- Purpose: carry cooling gas up the middle of a satellite's sealed equipment bay, from one fan to another, past the battery and three decks.
- Datum: top face of the battery shelf. The shelf has a 116 mm air hole and the lower fan under it.
- The top shelf's underside is 828 mm higher, with the same air hole and the upper fan above.
- Three decks between have 130 mm centre holes. The uppermost can hold the part sideways.
- Return vents in the shelves begin 70 mm from the axis and must stay open.
- Flow: up to 185 m3/h of nitrogen at 1.3 bar, with little pressure difference.
- The top shelf is fitted last and must seat on its own columns.
- Four a year.

This part only guides gas, so it should be light and smooth. I roll 1.5 mm 5052 sheet into a tube and weld the seam. The sheet forms and welds well, and at four a year a rolled tube needs no special tooling.

The outside is 124 mm. The 121 mm bore is wider than the 116 mm air holes, so the tube never narrows the flow, and the outer face leaves 8 mm to the return vents. Full flow moves at about 4.5 m/s.

It passes the 130 mm deck holes with 3 mm all round, enough to lower it through three decks that don't line up exactly. Its foot is bonded to the battery shelf, and soft silicone fills the gap at the uppermost deck. The length is 827 mm: the 1 mm left at the top lets the last shelf sit on its columns, and little gas leaks there.

CAD program (OpenSCAD, mm):

```openscad
// Duct.

$fn = 240;

FLANGE_Z = -1300;
FLANGE_T = 19;
LID_Z = FLANGE_Z - FLANGE_T;
SHELF_T = 6;
BATTERY_SHELF_T = 8;
BATTERY_COLUMN = 300;  // length
DECK_COLUMN = 170;  // length
BATTERY_Z = LID_Z + BATTERY_SHELF_T;
DECK_Z = [for (k = [0:3]) BATTERY_Z + BATTERY_COLUMN + SHELF_T + k * (DECK_COLUMN + SHELF_T)];  // top faces
DUCT_D = 124;
DUCT_T = 1.5;
DUCT_L = DECK_Z[3] - SHELF_T - BATTERY_Z - 1;

// A flat ring from z = 0 up.
module ring(outer, inner, thick) {
    linear_extrude(height = thick)
        difference() {
            circle(d = outer);
            circle(d = inner);
        }
}

ring(DUCT_D, DUCT_D - 2 * DUCT_T, DUCT_L);
```
